For the left calf cuff of a walking frame we need the lining between the leg and a hard plastic shell. 100 a year.

Angles run from the outside of the leg, positive toward the shin, and heights from the cuff's middle. The shell's inner face is a slightly tapered cone of about 65 mm radius. It covers from 54° behind to 57° in front, and at its tallest reaches from 87 mm below to 78 mm above.

A cloth band 86 mm wide, centred on the cuff's middle, closes the cuff. It starts at a clasp 58° to the front, goes round the shin and the inside of the leg to the rear, and pulls with up to 150 N. Calves measure 375 to 500 mm round. Neither the shell's edge nor the band's may touch the leg where the lining lies, and the leg has to get in from the front. It'll be soaked with sweat and washed.

The lining has to reach past the shell's edges, so I let the shell and band draw its outline. It is 179 mm tall at the outside of the leg, 8 mm below and 6 mm above the shell. Round the back and inside it narrows but stays taller than the band, except at its rounded corners.

It wraps 274° and leaves 86° open at the front, about 98 mm, where only the band crosses. Even the smallest calf is 375 / π = 119 mm thick, so the lining's inner end, which has no shell behind it, is bent aside to let the leg in. Larger calves simply widen that gap.

The foam is 5 mm thick. At 150 N the band presses with 150 / (60 × 86) = 0.03 MPa, which a firm closed-cell foam such as EVA can spread. Soft open-cell foam would be crushed almost flat, and would soak up the sweat. It is cut flat as a developed cone, about 311 mm long, and bends into place, so it needs no mould.

The corners are rounded by 14 and 10 mm so that they don't curl. A seam 5 mm inside the edge holds the binding.

The model, in FreeCAD:

```python
"""Left calf pad. X points to the wearer's right, Y forward and Z up.
At the outside of the leg the cuff's middle lies 100 below the origin. The cuff's axis leans 5 degrees, with the top toward the other leg."""

import math
import FreeCAD as App
import Part
from FreeCAD import Vector

SEAM_IN, SEAM_W, SEAM_DEPTH = 5, 0.8, 0.25  # the seam of a pad's bound edge
CUFF_TIPS = (14, 10)
PAD_T = 5
CALF_CUFF = dict(radius=65, z=-100, x=-2.5, taper=1, lean=-5,
                 pad=[(-212, -68, 47), (-180, -70, 49), (-125, -73, 52), (-90, -76, 54), (-60, -80, 61), (-30, -89, 75), (0, -95, 84), (30, -82, 70), (62, -54, 48)])


def turned(point, angle, about=(0, 0)):
    c, s, a, b = math.cos(math.radians(angle)), math.sin(math.radians(angle)), point[0] - about[0], point[1] - about[1]
    return about[0] + a * c - b * s, about[1] + a * s + b * c


def eased(rows, s):
    """The row at s, on curves that pass through the given rows and never overshoot them."""
    k = min(max(sum(r[0] <= s for r in rows) - 1, 0), len(rows) - 2)
    h = rows[k + 1][0] - rows[k][0]
    t, values = (s - rows[k][0]) / h, []
    for i in range(1, len(rows[0])):
        rates = [(b[i] - a[i]) / (b[0] - a[0]) for a, b in zip(rows, rows[1:])]
        slopes = [rates[0], *(2 * p * q / (p + q) if p * q > 0 else 0 for p, q in zip(rates, rates[1:])), rates[-1]]
        values.append((1 - t) ** 2 * ((1 + 2 * t) * rows[k][i] + t * h * slopes[k]) + t * t * ((3 - 2 * t) * rows[k + 1][i] + (t - 1) * h * slopes[k + 1]))
    return values


class Cone:
    """The lining's outer face, which lies against the shell. s is the angle from the outside of the leg toward the shin, v runs up the cuff, and w outward."""

    def __init__(self, cuff):
        self.radius, self.taper = cuff["radius"], cuff["taper"]
        self.scale = math.radians(self.radius)
        lean = App.Rotation(Vector(0, 1, 0), cuff["lean"])
        self.place = App.Placement(Vector(cuff["x"], 0, cuff["z"]), lean) * App.Placement(Vector(-self.radius, 0, 0), App.Rotation())

    def at(self, s, v, w=0):
        out, up = turned((w, v), -self.taper)
        return self.place.multVec(Vector(*turned((self.radius + out, 0), s), up))


def stations(surface, rows, tips):
    """Close rows (s, low edge, high edge) of a panel whose two ends have corners of the radii tips."""
    first, last, ends = rows[0][0], rows[-1][0], []
    angles = [math.radians(a) for a in (15, 30, 45, 60, 75, 90)]
    for radius in tips:
        ends.append([(radius * (math.cos(angles[0]) - math.cos(a)) / surface.scale, radius * (1 - math.sin(a))) for a in angles])
    a, b = first + ends[0][-1][0], last - ends[1][-1][0]
    count = max(round((b - a) * surface.scale / 3.5), 4)
    spots = [*[(first + d, cut) for d, cut in ends[0]], *[(a + (b - a) * k / count, 0) for k in range(1, count)], *[(last - d, cut) for d, cut in ends[1][::-1]]]
    return [(s, eased(rows, s)[0] + cut, eased(rows, s)[1] - cut) for s, cut in spots]


def panel(surface, rows, w0, w1, tips):
    """A layer from w0 to w1 on a sheet, between the edges that rows give."""
    spots, knots = stations(surface, rows, tips), [0.0]
    for a, b in zip(spots, spots[1:]):
        knots.append(knots[-1] + math.hypot((b[0] - a[0]) * surface.scale, (abs(b[1] - a[1]) + abs(b[2] - a[2])) / 2))
    rails = [[surface.at(row[0], row[edge], w) for row in spots] for edge, w in ((1, w0), (2, w0), (2, w1), (1, w1))]
    edges = []
    for rail in rails:
        curve = Part.BSplineCurve()
        curve.interpolate(Points=rail, Parameters=knots)
        edges.append(curve.toShape())
    faces = [Part.makeRuledSurface(edges[k - 1], edges[k]) for k in range(4)]
    for k in (0, -1):
        corners = [rail[k] for rail in rails]
        faces.append(Part.Face(Part.makePolygon(corners + corners[:1])))
    skin = Part.makeCompound(faces)
    skin.sewShape()
    return Part.Solid(skin.Shells[0])


def between(rows, first, last):
    """The rows of a part of a panel."""
    return [(s, *eased(rows, s)) for s in (first, *[row[0] for row in rows if first + 3 < row[0] < last - 3], last)]


def within(surface, rows, margin):
    """The rows of a line that runs a margin inside a panel's edges."""
    def slant(s, edge):
        return math.hypot(1, (eased(rows, s + 0.5)[edge] - eased(rows, s - 0.5)[edge]) / surface.scale)
    return [(s, low + margin * slant(s, 0), high - margin * slant(s, 1)) for s, low, high in between(rows, rows[0][0] + margin / surface.scale, rows[-1][0] - margin / surface.scale)]


def seam_line(surface, rows, tips, margin):
    """The rows and corner radii of a pad's seam."""
    return within(surface, rows, margin), [max(tip - margin, 1) for tip in tips]


def seam(surface, rows, w, tips):
    """The groove of the seam that binds a pad's edge, in its face w."""
    (outer, outer_tips), (inner, inner_tips) = (seam_line(surface, rows, tips, SEAM_IN - side * SEAM_W / 2) for side in SIDES)
    return panel(surface, outer, w - SEAM_DEPTH, w + 1, outer_tips).cut(panel(surface, inner, w - 1, w + 2, inner_tips))


SIDES = (1, -1)
CALF_CONE = Cone(CALF_CUFF)


def padded(surface, rows, tips):
    return panel(surface, rows, -PAD_T, 0, tips).cut(seam(surface, rows, 0, tips))


def make_right_calf_pad():
    return padded(CALF_CONE, CALF_CUFF["pad"], CUFF_TIPS)


piece = make_right_calf_pad()

result = piece.mirror(Vector(0, 0, 0), Vector(1, 0, 0))
Part.show(result)
```
